The moving block of a ball screw axis joins payload, nut and guide. Origin: on the screw axis, under the load face's centre; x toward the tail, z up.

- Payload: four M4 on a 30 square at z 15; 10 kg, or 300 N downward.
- Guide block: 27 wide, top at z -16.5, M3 threads 3.5 deep on a 20 square. The bed, 42 wide, tops out at z -18.5.
- Nut: 24 x 40, x -17.5 to 22.5, inserted from the motor end; a 3 mm key, 12 long at mid-nut, stands 1.2 out below.
- Nut clamp: x -25.5 to -17.5, 27.7 round, with ears 6.4 high and 38.4 across. M3 x 16 screws at y ±16, 2 kN each, heads to x -28.5.
- Stops 259 apart, travel 200. At the tail stop, 16 mm springs reach 1.8 in.
- M3 for a switch flag on either side.
- Stall thrust 1,270 N. 1,200 a year.

Travel and stops fix the length at 59 mm: 7 for a shoulder behind the nut, 40 for the nut and 12 for its clamp. The shoulder's bore is 18 mm, so it passes over the 16 mm springs at the tail stop.

The guide's screws would lie under the nut. I reach them from the load face through four 6 mm holes, 28.5 deep, before the nut goes in. They leave 3 mm of floor under the heads.

The block is milled from 6061-T6 bar. Deep holes and keyway cross the nut's seat, so they are cut first, in solid metal; the seat is then bored clean. The keyway comes up through the floor, where the guide block covers it.

A channel 27.06 wide and 1 mm deep locates the guide block. The width is 42, like the bed.

The low load face costs metal: 3 mm remain over the nut, 1 mm over the clamp's room and 1.5 mm beside its ears.

CAD program (CadQuery, mm):

```python
"""Carriage. Its origin lies on the screw's axis, under the middle of the load face."""

import cadquery as cq

AXIS_Z = 41
CARRIAGE_L = 59
EDGE = 0.4                              # chamfer of milled edges
LEAD_IN = 0.4                           # chamfer of seats and bores
MOUTH = 0.3                             # chamfer of small holes
PITCH = {2.5: 0.45, 3: 0.5, 4: 0.7}
CLEARANCE = {2.5: 2.7, 3: 3.4, 4: 4.5}
COUNTERBORE = {2.5: 5, 3: 6, 4: 7.5}
RUN_OUT = 3                             # pitches drilled below a blind thread
SEAT_Z, SEAT_PLAY = 11.5, 0.06          # milled seat of the rail
SEAT_Y = SEAT_PLAY / 2                  # centre of this seat and the block's: their -y flanks are the reference, and the play lies at +y
BLOCK_W = 27
BLOCK_TOP = 13
BLOCK_HOLES = 20
NUT_D = 24
NUT_L = 40
KEY_W = 3
KEY_L = 12
CARRIAGE_W, CARRIAGE_TOP, CARRIAGE_BOTTOM = 42, 56, 23.5
BLOCK_SEAT_Z = SEAT_Z + BLOCK_TOP
BLOCK_SEAT_W = BLOCK_W + SEAT_PLAY
CARRIAGE_FLOOR = 3
CARRIAGE_BORE, CARRIAGE_R = 18, 0.6
LOAD_SQUARE, LOAD_THREAD = 30, 6
SIDE_HOLE_X, SIDE_HOLE_UP = 20, 10      # M3, for a switch flag
SIDE_THREAD = 6
NUT_SEAT_D = NUT_D + 0.01               # H7: it centres the nut
NUT_SHOULDER = 7                        # the wall between the nut and the tail end
NUT_X = CARRIAGE_L / 2 - NUT_SHOULDER - NUT_L / 2       # the nut's centre
KEYWAY_W, KEYWAY_DEPTH = KEY_W + 0.04, 5                # milled through the floor, where the guide block covers it
CLAMP_ROOM_D = 28
EAR_Y = 16
EAR_POCKET = 7
EAR_SINK = CARRIAGE_L - NUT_SHOULDER - NUT_L + 0.5      # the clamp meets the nut before it meets the floor
EAR_THREAD = 9
KEYWAY_X = (EAR_SINK - CARRIAGE_L / 2 - 1, NUT_X + KEY_L / 2)   # centres of the keyway's ends; it opens into the clamp's room
EARS = [(side * EAR_Y, 0) for side in (-1, 1)]


def square(side):
    """The four corners of a bolt square."""
    return [(a * side / 2, b * side / 2) for a, b in ((-1, -1), (1, -1), (1, 1), (-1, 1))]


def chamfered_hole(body, plane, points, d, depth, size=MOUTH):
    return (
        body.copyWorkplane(cq.Workplane(plane))
        .pushPoints(points)
        .cskHole(d, d + 2 * size, 90, depth)
    )


def tapped_hole(body, plane, points, d, depth):
    """A blind thread with its tap drill below."""
    return (
        chamfered_hole(body, plane, points, d, depth)
        .pushPoints(points)
        .hole(d - PITCH[d], depth + RUN_OUT * PITCH[d])
    )


def screw_hole(body, plane, points, d, sink, depth, size=MOUTH):
    """A clearance hole with a counterbore for a cap screw."""
    return (
        chamfered_hole(body, plane, points, COUNTERBORE[d], sink, size)
        .pushPoints(points)
        .hole(CLEARANCE[d], depth)
    )


def groove(width, mouth_z, floor_z):
    """A shallow locating groove along x, with its lead-in."""
    flank = [(width / 2 + MOUTH, mouth_z), (width / 2, mouth_z + MOUTH), (width / 2, floor_z)]
    return (
        cq.Workplane("YZ", origin=(0, SEAT_Y, 0))
        .polyline(flank + [(-y, z) for y, z in flank[::-1]])
        .close()
        .extrude(CARRIAGE_L, both=True)
    )


top, bottom, seat = CARRIAGE_TOP - AXIS_Z, CARRIAGE_BOTTOM - AXIS_Z, BLOCK_SEAT_Z - AXIS_Z
load_face = cq.Plane(origin=(0, 0, top), xDir=(1, 0, 0), normal=(0, 0, 1))
motor_end = cq.Plane(origin=(-CARRIAGE_L / 2, 0, 0), xDir=(0, 1, 0), normal=(-1, 0, 0))
clamp_floor = cq.Plane(origin=(EAR_SINK - CARRIAGE_L / 2, 0, 0), xDir=(0, 1, 0), normal=(-1, 0, 0))

carriage = (
    cq.Workplane("XY", origin=(0, 0, bottom))
    .box(CARRIAGE_L, CARRIAGE_W, top - bottom, centered=(True, True, False))
    .edges("|Z")
    .fillet(CARRIAGE_R)
    .faces("<Z or >Z")
    .edges()
    .chamfer(EDGE)
)

# Shallow channel that locates the guide block
carriage = carriage.cut(groove(BLOCK_SEAT_W, bottom, seat))

# Load holes, and the deep holes whose screws seat below the nut
carriage = tapped_hole(carriage, load_face, square(LOAD_SQUARE), 4, LOAD_THREAD)
carriage = screw_hole(carriage, load_face, square(BLOCK_HOLES), 3, top - seat - CARRIAGE_FLOOR, top - bottom)

# Threads for a switch flag, on either side
for side in (-1, 1):
    flank_face = cq.Plane(origin=(0, side * CARRIAGE_W / 2, SIDE_HOLE_UP), xDir=(1, 0, 0), normal=(0, side, 0))
    carriage = tapped_hole(carriage, flank_face, [(-SIDE_HOLE_X, 0), (SIDE_HOLE_X, 0)], 3, SIDE_THREAD)

# Nut seat with its keyway, open toward the motor, and the clamp's room with pockets and threads for the ears
carriage = (
    chamfered_hole(carriage, motor_end, [(0, 0)], CLAMP_ROOM_D, EAR_SINK)
    .pushPoints([(0, 0)])
    .hole(CARRIAGE_BORE)
)
carriage = chamfered_hole(
    carriage, clamp_floor, [(0, 0)], NUT_SEAT_D, CARRIAGE_L - NUT_SHOULDER - EAR_SINK, LEAD_IN
)
keyway = (
    cq.Workplane("XY", origin=(sum(KEYWAY_X) / 2, 0, seat))
    .slot2D(KEYWAY_X[1] - KEYWAY_X[0] + KEYWAY_W, KEYWAY_W)
    .extrude(KEYWAY_DEPTH)
)
ear_pockets = (
    cq.Workplane("YZ", origin=(-CARRIAGE_L / 2, 0, 0))
    .slot2D(2 * EAR_Y + EAR_POCKET, EAR_POCKET)
    .extrude(EAR_SINK)
)
carriage = carriage.cut(keyway).cut(ear_pockets)
carriage = tapped_hole(carriage, clamp_floor, EARS, 3, EAR_THREAD)

result = carriage
```
